This piece lies across the top of a folding propeller's hub and steadies the upper ends of both blade pivots.

- It rests on the hub's block, 30 x 14 mm, and is held there by two M3 screws, 9 mm either side of the axis.
- The pivots are 4 mm shoulder screws, 24 mm either side of the axis. Their heads, 6 mm across and 3 mm high, stop 2.3 mm above the block's top and cannot go lower.
- Each pivot pushes outward on it with about 450 N at 6,500 rpm.
- Under it, a 9 mm spring washer round each pivot presses up with 27 N. Its 0.6 mm gap must not change when the screws are tightened.
- Needed: 800 a year. Outdoor use, and light, since it spins.

The spring gap governs the thickness under the pivot heads. They stop at 2.3 mm, so the floor there is 2.2 mm. The 0.1 mm left over means that a tight screw never pulls the bar down on the blade.

The bar is milled from 6061, 4 mm thick. Sinks 6.5 mm wide and 1.8 mm deep take all four screw heads and keep most of their height out of the airflow. Around the pivots the holes are reamed to 4 mm. Bearing pressure is 450 / (4 × 2.2) = 51 MPa. Across the hole and its sink there remain 35 mm² of metal, which gives 13 MPa.

Its outline is 14 mm wide, like the block, with full round ends about the pivots, 62 mm over all. The clamp screws pass through 3.4 mm holes. There is also a 4 mm hole on the axis and two of 1.6 mm, 15.5 mm either side of it.

The model, in build123d:

```python
"""Hub bar."""

from build123d import *

CLEAR = {2.5: 2.9, 3: 3.4}
PILOT_D = 4
BLADE_PIVOT_R = 24
HUB_W = 14
HUB_SCREW_R = 9
TOP_BAR_T, BAR_SINK_D, BAR_SINK, BAR_HOLE_R, BAR_HOLE_D = 4, 6.5, 1.8, 15.5, 1.6
SHOULDER_D = 4

with BuildPart() as part:
    with BuildSketch():
        SlotCenterToCenter(2 * BLADE_PIVOT_R, HUB_W)
    extrude(amount=TOP_BAR_T)
    Hole(PILOT_D / 2)
    for r, d in ((HUB_SCREW_R, CLEAR[3]), (BLADE_PIVOT_R, SHOULDER_D)):
        with Locations((0, 0, TOP_BAR_T)), PolarLocations(r, 2):
            CounterBoreHole(d / 2, BAR_SINK_D / 2, BAR_SINK)
    with PolarLocations(BAR_HOLE_R, 2):
        Hole(BAR_HOLE_D / 2)

result = part.part
```
